Design a pin that holds two hollow toy mouldings together and that a child can lock and release with bare fingers. It enters a near wall through a 3.8 mm hole with a slot of 6.25 × 2.05 mm across it. The far wall has the same slot across a 3.56 mm hole, with two ribs 3.4 mm apart at right angles to the slot. Between the walls lies a round bore, which at its tightest narrows to 6.26 mm at the far wall. From the near wall's outer face to the far wall's back is 19.8 mm. The outer face offers a flat seat 8.6 mm across, and behind the far wall there is a round space 7.3 mm wide and 11 mm deep. It must stand a 50 N pull along its axis. Each toy has three, so 300,000 a year.

The slots invite a bayonet: a crossbar passes both walls and locks after a quarter turn. The bar is 6 mm long, 1.8 mm wide and 2.2 mm high, and overhangs the 3.6 mm shank by 1.2 mm at each end. With sharp corners it would measure √(6² + 1.8²) = 6.26 mm across them, as much as the bore at the far wall, and could scrape or jam there. So the bar's four upright edges are rounded to 0.5 mm, which brings it down to 6.06 mm and leaves 0.2 mm. At 50 N its two roots see 50 / (2 × 1.8 × 2.2) = 6 MPa in shear, which is little for ABS. Its upper edges are 0.3 mm ramps that draw the joint tight as it turns.

The shank runs free in the near hole and is 0.2 mm tight over the far ribs, so the pin stays where it is turned.

A 7.6 mm head seats on the outer face. On it stands a tab 2.4 mm thick, its top 6.4 mm above the seat, for finger and thumb. Tab and bar lie in line, so the tab shows whether the pin is locked. The pin is injection moulded and parted along its axis, so head, tab and bar need no slides.

CAD program (FreeCAD, mm):

```python
"""Lock pin. z = 0 is the underside of its head; tab and bar lie along x."""

import math

import FreeCAD as App
import Part
from FreeCAD import Vector

LEAD = 0.3  # lead-in chamfers
CASE_OUT = -12.7
CHEEK_OUT = 7.1
LOCK_D, LOCK_RAMP = 3.6, 0.3
LOCK_GRIP = CHEEK_OUT - CASE_OUT
LOCK_HEAD_D, LOCK_HEAD_H, LOCK_TAB_H, LOCK_TAB_T, LOCK_TAB_EDGE = 7.6, 1.3, 6.4, 2.4, 0.5
LOCK_BAR, LOCK_BAR_T, LOCK_BAR_H = 6, 1.8, 2.2
LOCK_BAR_R = 0.5  # on the bar's upright edges, which pass a bore of 6.26
X_PLANE = (Vector(0, 1, 0), Vector(0, 0, 1))  # sketched in y and z, extruded along x
Y_PLANE = (Vector(1, 0, 0), Vector(0, 0, 1))  # sketched in x and z, extruded forward
Z_PLANE = (Vector(1, 0, 0), Vector(0, 1, 0))


def pad(corners, z0, z1, plane=Z_PLANE):
    """Extrudes an outline from z0 to z1."""
    way = plane[0].cross(plane[1])
    face = outline(corners, plane).translated(way * z0)
    return face.extrude(way * (z1 - z0))


def outline(corners, plane):
    """A face through corners (x, y), rounded where they are (x, y, radius)."""
    points = [plane[0] * c[0] + plane[1] * c[1] for c in corners]
    bends = []
    for i, corner in enumerate(corners):
        p = points[i]
        if len(corner) > 2:
            radius = corner[2]
            back = (points[i - 1] - p).normalize()
            ahead = (points[(i + 1) % len(points)] - p).normalize()
            half_angle = back.getAngle(ahead) / 2
            setback = radius / math.tan(half_angle)
            middle = (back + ahead).normalize() * (radius / math.sin(half_angle) - radius)
            bends.append((p + back * setback, p + middle, p + ahead * setback))
        else:
            bends.append((p,))
    edges = []
    for i, bend in enumerate(bends):
        edges.append(Part.LineSegment(bends[i - 1][-1], bend[0]).toShape())
        if len(bend) > 1:
            edges.append(Part.Arc(*bend).toShape())
    return Part.Face(Part.Wire(edges))


def turned(corners):
    """Revolves a section of (radius, z) corners about the z axis."""
    return outline(corners, Y_PLANE).revolve(Vector(0, 0, 0), Vector(0, 0, 1), 360)


half, end = LOCK_HEAD_D / 2, -LOCK_GRIP - LOCK_BAR_H
pin = turned([
    (0, end),
    (LOCK_D / 2 - LEAD, end),
    (LOCK_D / 2, end + LEAD),
    (LOCK_D / 2, 0),
    (half, 0),
    (half, LOCK_HEAD_H, 0.4),
    (0, LOCK_HEAD_H + 0.1),
])

tab = [
    (LEAD - half, 0.5),
    (half - LEAD, 0.5),
    (half - 0.1, LOCK_HEAD_H + 0.5),
    (half - 0.1, LOCK_TAB_H, 1.2),
    (0.1 - half, LOCK_TAB_H, 1.2),
    (0.1 - half, LOCK_HEAD_H + 0.5),
]
grip = pad(tab, -LOCK_TAB_T / 2, LOCK_TAB_T / 2, Y_PLANE)
grip = grip.makeFillet(
    LOCK_TAB_EDGE,
    [e for e in grip.Edges if abs(e.CenterOfMass.y) > LEAD and e.CenterOfMass.z > 1],
)

# the bar's edges are ramps, which draw the joint tight as it turns
tip, side = LOCK_BAR / 2, LOCK_BAR_T / 2
crest = side - LOCK_RAMP
bar = pad([
    (-tip, -side, LOCK_BAR_R),
    (tip, -side, LOCK_BAR_R),
    (tip, side, LOCK_BAR_R),
    (-tip, side, LOCK_BAR_R),
], end, -LOCK_GRIP)
bar = bar.common(pad([
    (-crest - LOCK_BAR_H, end),
    (crest + LOCK_BAR_H, end),
    (crest, -LOCK_GRIP),
    (-crest, -LOCK_GRIP),
], -LOCK_BAR, LOCK_BAR, X_PLANE))

result = pin.fuse(grip).fuse(bar).removeSplitter()
Part.show(result)
```
